This is the left half of a folding spreader between an easel's front legs. Its datum is the centre joint, with the stand open.

The leg pivot is 235.6 mm to the left and 14 mm above. Both pivots are 5 mm rivets with 1.5 mm heads in front. At the leg, a 0.5 mm washer separates the link from the leg's front face. The heads may stand no more than 6 mm ahead of that face, because a board leans there.

The partner link runs behind this one at the centre, on a 15 mm washer. Its stop lug comes down about 26 mm left of the joint and must land 11 mm above the line through this link's pivots.

Loads: 129 N along the link, 453 N from the lug when a hand presses the centre joint down with 100 N, and 64 N front to back at the centre joint. 30,000 a year, indoors, folded and opened 2,000 times.

The pivots are √(235.6² + 14²) = 236 mm apart. A flat strip does the job, blanked and pierced in one stroke, then tumbled and powder coated.

The 6 mm in front of the leg, less the washer and the rivet head, leaves 4 mm for the link, and I use all of it. The lug's position sets the upper edge 11 mm above the pivots, so the strip is 22 mm wide. It is 258 mm long, with 6 mm corner radii.

The front-to-back load is the hard one. Taking the leg end as pinned, it bends the link with 64 × 236 = 15 Nm at the centre hole. There (22 − 5.3) × 4² / 6 = 44.5 mm³ is left, which gives about 340 MPa. That calls for S355, and even so the margin is thin and needs a test.

The hand's 100 N puts 50 N on each leg pivot, and so 50 × 235.6 / 26 = 453 N on the lug. That bends the link edgewise with 50 × 210 = 10.5 Nm, which is only about 33 MPa in 4 × 22² / 6 = 323 mm³.

The 5.3 mm holes leave room for the coat, so that the joints turn freely.

The model, in FreeCAD:

```python
"""Front link, drawn level. The origin is the centre joint, at the front face; in the open stand the leg end is tilted up 3.4 degrees."""

import FreeCAD as App
import Part
from FreeCAD import Vector

PIVOT_HOLE = 5.3
LINK_L, LINK_W, LINK_END_R = 236, 22, 6
LINK_T = 4

link = Part.makeBox(
    LINK_L + LINK_W, LINK_T, LINK_W, Vector(-LINK_L - LINK_W / 2, 0, -LINK_W / 2)
)
corners = [
    e
    for e in link.Edges
    if abs(e.Vertexes[0].Y - e.Vertexes[-1].Y) > LINK_T / 2
]
link = link.makeFillet(LINK_END_R, corners)

for x in (0, -LINK_L):
    link = link.cut(
        Part.makeCylinder(PIVOT_HOLE / 2, LINK_T, Vector(x, 0, 0), Vector(0, 1, 0))
    )

result = link
Part.show(result)
```
